Background: a driverless truck has a horizontal bumper plate round its nose, removable for service. Four of these supports, MIG-welded to the truck's upright steel skin, carry it. The plate's inner edge lies 2 mm off the skin.

What it must do:
- Carry the plate's underside at a given height, the datum.
- Take an M8 screw from above, 24 mm out from the skin, reaching 14 mm below the datum.
- Carry a person's foot: 1,000 N down, up to 75 mm out from the skin, in the worst case all on one support.
- Stay within 40 mm of the skin, where the bumper's rim hangs, and within 34 mm below the datum, the body's lower edge.
- 480 a year, for dry indoor floors.

At 480 a year this should be the cheapest solid piece that can hold a thread: S235 flat bar, sawn to length, with one tapped hole.

It is 35 long, 30 wide and 20 high. The length leaves 5 mm to the bumper's rim and 11 mm of metal beyond the screw's axis. The height takes all 14 mm of the M8 screw with thread to spare; the hole goes right through, so chips and paint fall out.

The foot gives 1,000 x 75 = 75 N m at the skin. A root 30 wide and 20 high has a modulus of 2,000 mm³, so the stress is about 38 MPa. A folded sheet bracket could carry that too, but it would need a welded nut for the thread.

Fillets down both sides and along the bottom hold it to the skin. The top gets none, since a bead there would lift the plate off its datum. With a throat of 3 mm these three welds have a second moment of about 9,140 mm⁴, and their upper ends lie 14.3 mm from the neutral axis, so the foot's 75 N m puts about 117 MPa on them: more than on the bar, but within what fillets on S235 carry.

CAD program (FreeCAD, mm):

```python
"""Bumper lug."""

import FreeCAD as App
import Part
from FreeCAD import Vector

LUG_REACH = 24

block = Part.makeBox(35, 30, 20, Vector(0, -15, -20))
bore = Part.makeCylinder(8 / 2, 20, Vector(LUG_REACH, 0, -20))
part = block.cut(bore)

result = part
Part.show(result)
```
